- Holds an LED strip behind the signal lens at each front corner of a robot and keeps most of its light out of the base.
- Datum: x outward from the robot's middle, y back from the axle, heights from the lens's middle.
- Lens: x 74 to 197 and 21 high, with a flange to 13.5 above and below. It follows a skin that is flat at y −220 and turns through a 70 radius into the flank at x 201. Stay 5 inside the skin's outer face.
- Strip: self-adhesive, 100 × 10, LEDs 16.7 apart, lead at its inner end.
- Fixing: two moulded posts with tips at y −209, x 56, heights ±8, for 2.9 tapping screws.
- A frame stands behind at y −158.
- 4,000 a year, left and right together.

Even light needs distance: with the strip about two LED pitches behind the lens, the spots run together. I put the floor's back at y −178, which leaves 35 mm from LEDs to lens where the skin is flat, and 20 mm to the frame behind. Round the corner the lens closes in: with the strip from x 76 to 176, the last LED is only 19 mm from it, little more than one pitch, and can show as a brighter spot. Look at that end on a lit sample before the mould is cut.

White ABS reflects well enough without paint. The box is moulded with 2 mm walls and 1° of draft along y. It is 30 high, so it covers the lens and its flange. Its rim ends 6.5 mm behind the flange, and a little light escapes there.

The outer end has no wall. Floor and sides are cut to a 64.5 radius that follows the skin, and light reaches the part of the lens that goes round the corner.

At the inner end an ear 2.5 thick takes both screws. A 12 mm hole in the floor passes the lead. Everything is symmetrical about mid-height, so the same moulding turned over fits the other corner.

CAD program (CadQuery, mm):

```python
"""Light box. A white reflector, whose floor carries the LED strip well behind the lens."""

import math
import cadquery as cq

HALF_W, HALF_D, CORNER_R = 205, 220, 70
WALL = 3
DRAFT = 1
WELL_T = 2.5
LIGHT_BOX_X, LIGHT_BOX_Y, LIGHT_BOX_H, LIGHT_BOX_T, LIGHT_SCREW = (64, 200), (-209, -178), 30, 2, (56, 8)
STRIP_LEAD_X = 81
CLEARANCE = {3: 3.4, 4: 4.5, 5: 5.5, 6: 6.6, 8: 9}
SIDES = (-1, 1)


def slope(degrees):
    return math.tan(math.radians(degrees))


def rounded(width, height, r):
    return cq.Sketch().rect(width, height).vertices().fillet(r)


def light_box(inset=0):
    (x0, x1), (rim, back) = LIGHT_BOX_X, LIGHT_BOX_Y
    width, height, r = x1 - x0 - 2 * inset, LIGHT_BOX_H - 2 * inset, 4 - inset
    length = back - rim - inset
    less = length * slope(DRAFT)
    return (
        cq.Workplane("ZX", origin=((x0 + x1) / 2, rim, 0))
        .placeSketch(
            rounded(height, width, r),
            rounded(height - 2 * less, width - 2 * less, r - less).moved(cq.Location(cq.Vector(0, 0, length))),
        )
        .loft(ruled=True)
    )


def behind_lens():
    inset = WALL + 2.5
    return (
        cq.Workplane("XY")
        .box(2 * (HALF_W - 4 - inset), 2 * (HALF_D - inset), 4 * LIGHT_BOX_H)
        .edges("|Z")
        .fillet(CORNER_R - inset)
    )


rim, back = LIGHT_BOX_Y

screw_pad = (
    cq.Workplane("ZX", origin=(LIGHT_SCREW[0] + 1, rim, 0))
    .rect(2 * LIGHT_SCREW[1] + 9, 16)
    .extrude(WELL_T)
)
screw_holes = (
    cq.Workplane("ZX", origin=(LIGHT_SCREW[0], rim, 0))
    .pushPoints([(s * LIGHT_SCREW[1], 0) for s in SIDES])
    .circle(CLEARANCE[3] / 2)
    .extrude(WELL_T)
)
lead_hole = (
    cq.Workplane("XZ", origin=(STRIP_LEAD_X, back, 0))
    .circle(12 / 2)
    .extrude(LIGHT_BOX_T)
)

result = (
    light_box()
    .union(screw_pad)
    .cut(light_box(LIGHT_BOX_T))
    .intersect(behind_lens())
    .cut(screw_holes)
    .cut(lead_hole)
)
```
